- Floor of an open cargo basket, 660 x 745 mm, above a mower's engine.
- Datum: middle of the front edge, top face; y rearward.
- Two 30 mm square bearers support it across the machine, centred at y 80 and 565. M8 bolts pass through at x ±285.
- Walls stand on it with M6 bolts: x 0 and ±220 at y 16 and 729; x ±312.5 at y 122.5, 372.5 and 622.5.
- A cross rib meets it at y 345: one M6 bolt at x 0, and one through each side edge, 17.5 mm below the top.
- A front bracket takes one M8 bolt at x 0, 17.5 mm below the top.
- The engine's 48 mm fuel cap lies below x -62, y 427 and is used from above. It moves with the cutting deck: its top is 36 mm below the floor's top with the deck fully up, and 166 mm below and 35 mm further forward at the lowest cut.
- Load: 50 kg spread out, 2.5 g bumps. Rain.
- 300 a year.

Thin sheet keeps weight down this high on the machine, but needs stiff edges. The floor is 1.52 mm S235, laser-cut, with all four edges folded down to a depth of 31.5 mm. Black paint protects it from rust.

Between the bearers, 485 mm apart, the load bends the floor with 500 / 745 x 485² / 8 = 19.7 N m. The two side skirts alone offer 503 mm³, so they see 39 MPa, or 98 on a 2.5 g bump.

The skirts also give the rib and the front bracket vertical faces to bolt to. Their corners are left open, so no corner needs forming or welding.

A 100 mm hole over the fuel cap leaves room for a hand and a spout with the deck fully up. At the lowest cut the cap's front edge lies 9 mm under the sheet, so the deck must be raised before filling. A bought plug can close it.

CAD program (CadQuery, mm):

```python
"""Basket floor, placed as on the machine: the brief's datum lies at y 70, z 548.52."""

import cadquery as cq

THIN = 1.52
SHEET = 3.04
PLATE = 4.76
THICK = 6.35
BEND_R = {THIN: 1.6, SHEET: 3.2, PLATE: 5, THICK: 8}  # inside radius of an air bend
CLEAR = {3: 3.4, 4: 4.5, 5: 5.5, 6: 6.6, 8: 9, 10: 11, 12: 13}  # bolt holes
SIDES = (1, -1)  # left, right
HOOP_TOP = 517
BASKET_W = 660
BASKET_Y0 = 70
BASKET_Y1 = 815
BASKET_Y, BASKET_L = (BASKET_Y0 + BASKET_Y1) / 2, BASKET_Y1 - BASKET_Y0
BEARER = 30
BEARER_YS = (150, 635)
BASKET_BOLT_X = 285
FLOOR_Z = HOOP_TOP + BEARER + THIN
RIM_BOLT = 16
END_FLOOR_BOLTS, SIDE_FLOOR_BOLTS = (-220, 0, 220), (-250, 0, 250)
STAY_BOLT_Z = HOOP_TOP + 14
FLOOR_RIB_Y = 415
FILLER_HOLE = 100  # over the fuel cap
CUT_Y = 375
FUEL_CAP = (-62, 122)  # about the crankshaft


def zone(t):
    """From the outer face of a square bend to where the sheet is flat."""
    return BEND_R[t] + t


CORNER_X, CORNER_Y = BASKET_W / 2 - THIN - RIM_BOLT, BASKET_L / 2 - RIM_BOLT
FLOOR_BOLTS = [(x, BASKET_Y + s * CORNER_Y) for x in END_FLOOR_BOLTS for s in SIDES] + [(s * CORNER_X, BASKET_Y + y) for y in SIDE_FLOOR_BOLTS for s in SIDES]
FILLER_AT = (FUEL_CAP[0], CUT_Y + FUEL_CAP[1])
BASKET_BOLTS = [(s * BASKET_BOLT_X, y) for s in SIDES for y in BEARER_YS]

w, inset = BASKET_W / 2, zone(THIN) + 1
base = cq.Workplane("XY", origin=(0, BASKET_Y, HOOP_TOP))
top = cq.Workplane("XY", origin=(0, 0, FLOOR_Z))
side = cq.Workplane("YZ", origin=(w, 0, 0))
front = cq.Workplane("XZ", origin=(0, BASKET_Y0, 0))

# floor with the left and right flanges
across = (
    base.box(BASKET_W, BASKET_L - 2 * inset, FLOOR_Z - HOOP_TOP, centered=(True, True, False))
    .edges("|Y and >Z")
    .fillet(zone(THIN))
    .faces("<Z or |Y")
    .shell(-THIN)
)
# floor with the front and rear flanges
along = (
    base.box(BASKET_W - 2 * inset, BASKET_L, FLOOR_Z - HOOP_TOP, centered=(True, True, False))
    .edges("|X and >Z")
    .fillet(zone(THIN))
    .faces("<Z or |X")
    .shell(-THIN)
)

floor = (
    across.union(along)
    .copyWorkplane(top)
    .pushPoints([*FLOOR_BOLTS, (0, FLOOR_RIB_Y)])
    .hole(CLEAR[6])
    .copyWorkplane(side)
    .pushPoints([(FLOOR_RIB_Y, STAY_BOLT_Z)])
    .hole(CLEAR[6])
    .copyWorkplane(top)
    .pushPoints(BASKET_BOLTS)
    .hole(CLEAR[8])
    .copyWorkplane(top)
    .pushPoints([FILLER_AT])
    .hole(FILLER_HOLE)
    .copyWorkplane(front)
    .pushPoints([(0, STAY_BOLT_Z)])
    .hole(CLEAR[8], 5)
)

result = floor
```
